A drone's arm folds about this pin, which also clamps the joint so that friction holds the arm.

- Datum: outer face of the near friction washer; plus is toward the near cheek's outside.
- Near cheek: 10 mm bore, from +0.2 to +4.0 mm.
- Washers, 6.8 mm bore, with the arm's tongue between them, 6 mm bore: 0 to -29 mm.
- Far cheek: 6 mm bore, -29 to -34.5 mm.
- Disc springs, 6.2 mm bore, stacked to 3.6 mm, then an M6 lock nut 7 mm high.
- Clamp force 3 kN. It must squeeze washers and tongue without bending the near cheek.
- Flight thrust adds 1.25 kN across the pin.
- Only the nut's side takes a spanner. A wall, 1.5 mm high, stands on the near cheek's outer face, 5.1 mm from the axis.
- Turns 70° by hand, in rain and dust.
- 200 a year.

The clamp force must not pass through the near cheek, so the pin has a shoulder that slides in that cheek's bore and presses straight on the washer. The shoulder is 9.96 mm across and 4.3 mm long, which leaves the head 0.3 mm clear of the cheek.

The shank is 5.96 mm. Thrust shears it at two sections: 1,250 / (2 x 27.9) = 22 MPa. The M6 thread carries 3,000 / 20.1 = 149 MPa. It starts 35 mm from the datum, 0.5 mm outside the far cheek, so no thread bears in the cheek. The end stands 2.4 mm past the nut.

A flat on the 13 mm head, 5 mm from the axis, lies 0.1 mm from the wall and stops the pin from turning with the nut. A 0.4 mm fillet eases the step under the shoulder.

I turn it from 420 stainless, which resists rain and can be hardened and ground for the sliding fits.

The model, in build123d:

```python
"""Hinge pin. Its shoulder, at z = 0, slides in one cheek and presses on the friction washer."""

from build123d import *

LEAD_IN = 0.5
ROOT_WIDE = 40
PIVOT_D = 6
SHOULDER_BORE = 10
WASHER_T = 1
WASHER_SUNK = 0.5
PIN_PLAY_D = 0.04
PIN_SHANK = 47.5
PIN_THREAD = 12.5
PIN_FILLET = 0.4
PIN_HEAD = 13
PIN_HEAD_H = 2.5
PIN_HEAD_GAP = 0.3
LEDGE_DEEP = 1.5
SLEEVE_FLATS = 28
UP = (Align.CENTER, Align.CENTER, Align.MIN)
DOWN = (Align.CENTER, Align.CENTER, Align.MAX)
CHEEK_Y = SLEEVE_FLATS / 2 + WASHER_T - WASHER_SUNK  # the friction washers' outer faces
PIN_SHOULDER = ROOT_WIDE / 2 - LEDGE_DEEP + PIN_HEAD_GAP - CHEEK_Y

with BuildPart() as pin:
    Cylinder((SHOULDER_BORE - PIN_PLAY_D) / 2, PIN_SHOULDER, align=UP)
    Cylinder((PIVOT_D - PIN_PLAY_D) / 2, PIN_SHANK, align=DOWN)
    fillet(pin.edges().filter_by(GeomType.CIRCLE).filter_by_position(Axis.Z, 0, 0).sort_by(SortBy.RADIUS)[0], PIN_FILLET)
    with Locations((0, 0, -PIN_SHANK)):
        Cylinder(PIVOT_D / 2, PIN_THREAD, align=UP)  # M6
    with Locations((0, 0, PIN_SHOULDER)):
        Cylinder(PIN_HEAD / 2, PIN_HEAD_H, align=UP)
    ends = pin.edges().filter_by(GeomType.CIRCLE).sort_by(Axis.Z)
    chamfer([ends[0], ends[-1]], LEAD_IN)
    with Locations((0, -SHOULDER_BORE / 2, PIN_SHOULDER)):
        Box(PIN_HEAD, PIN_HEAD, PIN_HEAD_H, align=(Align.CENTER, Align.MAX, Align.MIN), mode=Mode.SUBTRACT)

result = pin.part
```
